- The fixed half of a tilt scale on a machine attachment. An operator reads the tilt here to 3 minutes of arc.
- Datum: the tilt axis, and the flat pad that the piece sits on.
- The moving half is a disc of 52.5 mm radius with a line every degree, each fifth one longer. Its rim face stands 4.65 mm above the pad.
- The pad reaches out to 69 mm radius and spans 75°, centred straight below the axis.
- It has M4 threads at 60 mm radius, 29° either side of the middle, and 3 mm pin holes at 64 mm radius, 22° either side.
- Coolant, chips and wiping with rags.
- Yearly need: 600.

Degree lines alone are too coarse for 3 minutes, so this piece divides 29° into 30 parts. Each part is 1/30° short, which reads 2 minutes.

It is a 72° piece of a ring, milled from C45, engraved and satin chromed. The inner edge has a 52.7 mm radius, 0.2 mm off the disc, so the lines nearly meet. At 4.5 mm thick its face lies 0.15 mm below the disc's rim, which keeps parallax small. The outer edge is at 68 mm, inside the pad.

The 31 lines are vees 0.15 mm wide, 3.5 mm long and 6 mm at every fifth. Neighbouring readings differ by only 0.03 mm at the edge, so a magnifier helps.

Two countersunk M4 screws leave the face flat for wiping, and two 3 mm pins fix its place.

The model, in CadQuery:

```python
"""Tilt vernier."""

import cadquery as cq
from math import cos, radians, sin, tan

CLEAR = {4: 4.5, 5: 5.5, 6: 6.6, 8: 9, 10: 11, 12: 13}
LINE_W = 0.15
LINE_ANGLE = 60
VERNIER_IN, VERNIER_OUT, VERNIER_ARC, VERNIER_T = 52.7, 68, 72, 4.5
VERNIER_SCREW, VERNIER_PIN = (60, 29), (64, 22)  # radius, degrees from the middle
VERNIER_DIVISIONS = 30  # over 29 degrees: reads 2 minutes
VERNIER_STEP, VERNIER_ZERO = (VERNIER_DIVISIONS - 1) / VERNIER_DIVISIONS, 270 + (VERNIER_DIVISIONS - 1) / 2
LINE_DEPTH = LINE_W / 2 / tan(radians(LINE_ANGLE / 2))


def polar(r, angle):
    return r * cos(radians(angle)), r * sin(radians(angle))


VERNIER_SCREWS, VERNIER_PINS = ([polar(r, 270 + side * a) for side in (-1, 1)] for r, a in (VERNIER_SCREW, VERNIER_PIN))


def face_tick(inner, outer, angle):
    """A radial vee line in the top face, as a pointed cutter leaves it."""
    high = 1.5 * LINE_DEPTH
    wide = high * tan(radians(LINE_ANGLE / 2))
    return (
        cq.Workplane("YZ", origin=(inner, 0, VERNIER_T - LINE_DEPTH))
        .polyline([(0, 0), (wide, high), (-wide, high)])
        .close()
        .extrude(outer - inner)
        .rotate((0, 0, 0), (0, 0, 1), angle)
    )


def arc_strip(inner, outer, angle):
    """A piece of a ring, centred under the origin."""
    ends = 270 - angle / 2, 270, 270 + angle / 2
    near, far = ([polar(r, a) for a in ends] for r in (inner, outer))
    return (
        cq.Workplane("XY")
        .moveTo(*near[0])
        .threePointArc(near[1], near[2])
        .lineTo(*far[2])
        .threePointArc(far[1], far[0])
        .close()
    )


ticks = [
    face_tick(VERNIER_IN - 0.3, VERNIER_IN + (6 if k % 5 == 0 else 3.5), VERNIER_ZERO - k * VERNIER_STEP).val()
    for k in range(VERNIER_DIVISIONS + 1)
]

vernier = (
    arc_strip(VERNIER_IN, VERNIER_OUT, VERNIER_ARC)
    .extrude(VERNIER_T)
    .faces(">Z")
    .workplane(origin=(0, 0, 0))
    .pushPoints(VERNIER_SCREWS)
    .cskHole(CLEAR[4], 9, 90)
    .faces(">Z")
    .workplane(origin=(0, 0, 0))
    .pushPoints(VERNIER_PINS)
    .hole(3)
    .cut(cq.Compound.makeCompound(ticks))
)

result = vernier
```
